A resin-cast voltage transformer needs a foot. The finished transformer weighs about 60 kg, and its resin block is 340 mm wide and 220 deep. The foot must hold the block permanently, since the resin is cast straight on to it.

From the block's centre: two steel rails run left to right, 100 mm in front and 100 mm behind. Each is 450 mm long, 40 wide and 15 high, on a flat floor, with M10 threads 210 mm to the left and right. Their tops are level. A partition stands 150 mm behind the centre.

Fitters lower the transformer with two slings, one at each side, and must be able to pull them out afterwards. Damp indoor room; 600 a year.

The foot is a flat plate, 450 × 240 × 10 mm, of S235: laser-cut, then countersunk and zinc-plated.

Four 11 mm holes match the rails' threads and lie outside the resin block, so the bolts go in from above. Four 12 mm holes under the block, at ±140 and ±80 mm, widen to 20 mm at the underside. Resin runs in and sets as a dovetail, so the block can't lift off.

For the slings there is a slot, 70 × 25 mm, on each side between block and plate edge. The strip outside it is 14.5 mm wide. With half the weight, 300 N, in the middle of 70 mm, it bends at 22 MPa. A strap slides out of the slot once the load is down.

Two slings alone don't hold the transformer upright: both slots lie on one line through the middle, and the centre of mass is about 100 mm above the plate, so it can topple forward or back. So the lift includes a lashing: once the slings are just taut, a strap is drawn tight round the block, 170 mm above the plate and so 70 mm above the centre of mass, with a turn round each sling. The turns keep the slings from sliding forward or back along the block. The buckle lies at the front, and afterwards the strap comes out through the 40 mm between block and partition. The strip's edges are square and can cut a loaded strap. Rounding wouldn't cure that: a 10 mm plate allows a radius of 5 mm at most, and an edge counts as sharp if its radius is less than the strap's thickness, here up to 7 mm. So each sling is a 30 mm strap in a protective sleeve with a wall of up to 3 mm. Together they are 13 mm thick; the rails leave 15 mm under the strip, so both slide out. Lashing and sleeves belong in the lifting instructions that go with the transformer.

The part in build123d (millimetres):

```python
"""VT base."""

from functools import cache
from build123d import *

def grid(us, vs):
    return [(u, v) for u in us for v in vs]


def both(size, about=0):
    return (about - size, about + size)


BASE_T = 10
VT_BODY = (340, 220, 220)
VT_SCREWS = grid(both(210), both(100))
VT_RAIL = (450, 40, 15)


def discs(d, spots=((0, 0),)):
    with BuildSketch() as sketch:
        with Locations(*spots):
            Circle(d / 2)
    return sketch.sketch


def boxes(w, h, spots=((0, 0),), r=0):
    with BuildSketch() as sketch:
        with Locations(*spots):
            RectangleRounded(w, h, r) if r else Rectangle(w, h)
    return sketch.sketch


def slots(length, width, spots, angle=0):
    with BuildSketch() as sketch:
        with Locations(*spots):
            SlotOverall(length, width, rotation=angle)
    return sketch.sketch


def outline(points):
    """A polygon; a third number rounds that corner."""
    corners = [p[:2] for p in points]
    if sum(a[0] * b[1] - a[1] * b[0] for a, b in zip(corners, corners[1:] + corners[:1])) < 0:
        corners.reverse()
    with BuildSketch() as sketch:
        Polygon(*corners, align=None)
        for u, v, r in (p for p in points if len(p) == 3):
            fillet(sketch.vertices().sort_by_distance((u, v, 0))[0], r)
    return sketch.sketch


def pad(sketch, start, end, axis="z", mode=Mode.ADD):
    """Extrudes along an axis; the sketch's u and v are the two other axes, in alphabetical order."""
    low, high = sorted((start, end))
    plane = {"x": Plane.YZ.offset(low), "y": Plane.XZ.offset(-high), "z": Plane.XY.offset(low)}[axis]
    extrude((plane * sketch).faces(), high - low, dir=plane.z_dir, mode=mode)


def cut(sketch, start, end, axis="z"):
    pad(sketch, start, end, axis, Mode.SUBTRACT)


def turn(points, at=Location(), mode=Mode.ADD):
    """Revolves a half section of (diameter, z) or (diameter, z, corner radius) about z."""
    section = Plane.XZ * outline([(d / 2, *rest) for d, *rest in points])
    revolve((at * section).faces(), Axis.Z.located(at), mode=mode)


VT_ANCHORS = grid(both(140), both(80))


def anchors(spots, top, mode):
    """Countersunk holes in a base, which the resin fills."""
    for at in spots:
        turn([(0, 0), (12, 0), (12, 4 - BASE_T), (20, -BASE_T), (0, -BASE_T)], Pos(*at, top), mode)


@cache
def make_vt_base():
    with BuildPart() as piece:
        pad(boxes(VT_RAIL[0], 240, r=6) - discs(11, VT_SCREWS), 0, BASE_T)
        cut(slots(70, 25, grid(both(VT_BODY[0] / 2 + 28), [0]), 90), 0, BASE_T)  # for the slings, in sleeves against the square edges
        anchors(VT_ANCHORS, BASE_T, Mode.SUBTRACT)
    return piece.part


result = make_vt_base()
```
